- Covers the belt on the right flank of a robot's wrist.
- Datum: the tilt axis, where it leaves the flank.
- The flank's outline is round below, 48 mm in radius about the axis. Its rear edge runs straight up 48 mm behind the axis, to a top 262 mm up. The front edge is 62 mm ahead from 92 mm upward and slopes in to 48 mm at 52 mm.
- M3 threads, 8 mm deep: 7 mm ahead and 255 mm up; 56 mm ahead and 135 mm up; 42 mm behind and 135 mm up; 41 mm ahead and 40 mm up.
- Pulleys turn on the axis and 96 mm above it, up to 27 mm in diameter. Shafts stand out 19 mm.
- A fixed round cap about the axis, 90 mm in diameter, stands out 3 mm, and its screws' heads 6 mm.
- Above the belt the flank has two open pockets, for a motor and for plugs, which the cover closes too. They lie between 139 and 248 mm up, and end 7 mm from the front and rear edges.
- It may stand out 30 mm and will be knocked against moulds. 150 a year.

Only 150 are needed each year, and the screws must sit well below the surface so that they don't catch on a mould. An injection mould hardly pays at that number, and a thermoformed shell can't have solid bosses inside. Powder printing in PA12 gives both without a tool, and the nylon is tough enough for knocks.

The shell is 23 mm deep with 2.5 mm walls. That leaves 20.5 mm inside, 1.5 mm more than the shafts need. The walls clear the round cap by 0.5 mm. Its outline follows the flank, with the upper corners cut off by 14 mm and the outer edge rounded at 10 mm to slide past obstacles.

Each screw has a 10 mm boss down to the flank, counterbored so that 10 mm of plastic stays under the head. An M3 x 16 screw then reaches 6 mm into its thread. Printed PA12 is true to about 0.3%, which is 0.65 mm over the 218 mm between the top and bottom screws, but the usual 3.4 mm holes would take up only 0.4 mm. The holes are therefore 4 mm wide and take up 1 mm, and the 5.5 mm screw heads still cover them. Paint closes the printed surface.

CAD program (build123d, mm):

```python
"""Right wrist cover."""

from functools import cache
from build123d import *

WRIST_R = 48
WRIST_FRONT = -62
WRIST_H = 262
WRIST_KNEE = (52, 92)  # the front slopes between these heights
COVER_DEPTH = 23
COVER_WALL = 2.5
COVER_HOLE = 4  # wide for an M3 screw, to take up the print's error from screw to screw
CLEAR = {3: 3.4, 4: 4.5, 5: 5.5, 6: 6.6, 8: 9, 10: 11}
COUNTERBORE = {3: 6.5, 4: 8, 5: 10, 6: 11, 8: 15, 10: 18}
X, Y, Z = Vector(1, 0, 0), Vector(0, 1, 0), Vector(0, 0, 1)


def at(x=0, y=0, z=0, up=Z, across=None):
    """A place whose z axis is up and whose x axis is across."""
    return Plane((x, y, z), (Y if abs(up.X) > 0.5 else X) if across is None else across, up).location


WRIST_MID = (WRIST_FRONT + WRIST_R) / 2
COVER_SCREWS = [(WRIST_MID, WRIST_H - 7), (WRIST_FRONT + 6, 135), (WRIST_R - 6, 135), (-41, 40)]
CUT = Mode.SUBTRACT


def disc(d, z0, z1, mode=Mode.ADD):
    with Locations((0, 0, (z0 + z1) / 2)):
        Cylinder(d / 2, abs(z1 - z0), mode=mode)


def outline(points, plane=Plane.XY):
    """A sketch through corners (u, v), or (u, v, radius) where they are rounded."""
    turn = sum(a[0] * b[1] - b[0] * a[1] for a, b in zip(points, points[1:] + points[:1]))
    with BuildSketch() as sketch:
        Polygon(*[p[:2] for p in (points if turn > 0 else points[::-1])], align=None)
        for u, v, radius in (p for p in points if len(p) > 2):
            fillet(sketch.vertices().sort_by_distance((u, v, 0))[0], radius)
    return plane * sketch.sketch


def prism(sketch, axis, start, end, mode=Mode.ADD):
    extrude(Pos(axis * start) * sketch, end - start, dir=axis, mode=mode)


def drilled(places, d, z0, z1):
    with Locations(*places):
        disc(d, z0, z1, CUT)


def counterbored(places, d, grip, top):
    drilled(places, CLEAR[d], 0, top)
    drilled(places, COUNTERBORE[d], grip, top)


def wrist_profile(corner=0):
    """The wrist from the side: round about the tilt axis, drawn in at the front to clear the tool. The covers' upper corners are cut off."""
    top = [(WRIST_R, WRIST_H - corner, 12), (WRIST_R - corner, WRIST_H, 12), (WRIST_FRONT + corner, WRIST_H, 12), (WRIST_FRONT, WRIST_H - corner, 12)] if corner else [(WRIST_R, WRIST_H, 3), (WRIST_FRONT, WRIST_H, 3)]
    with BuildSketch() as profile:
        add(outline([(WRIST_R, 0), *top, (WRIST_FRONT, WRIST_KNEE[1], 40), (-WRIST_R, WRIST_KNEE[0], 40), (-WRIST_R, 0)]))
        Circle(WRIST_R)
    return profile.sketch


def cover_hull(inset=0):
    with BuildSketch() as profile:
        add(wrist_profile(14))
        if inset:
            offset(amount=-inset)
    with BuildPart() as body:
        prism(Plane.YZ * profile.sketch, X, 0, COVER_DEPTH - inset)
        fillet(body.faces().sort_by(Axis.X)[-1].edges(), 10 - inset)
    return body.part


@cache
def make_right_wrist_cover():
    """A shallow shell over a belt, with a sunk boss for each screw."""
    holes = [at(0, y, z, X) for y, z in COVER_SCREWS]
    with BuildPart() as room:
        add(cover_hull(COVER_WALL))
        drilled(holes, 10, 0, COVER_DEPTH)
    with BuildPart() as part:
        add(cover_hull())
        add(room.part, mode=CUT)
        counterbored(holes, 3, 10, COVER_DEPTH)
        drilled(holes, COVER_HOLE, 0, COVER_DEPTH)
    return part.part


result = make_right_wrist_cover()
```
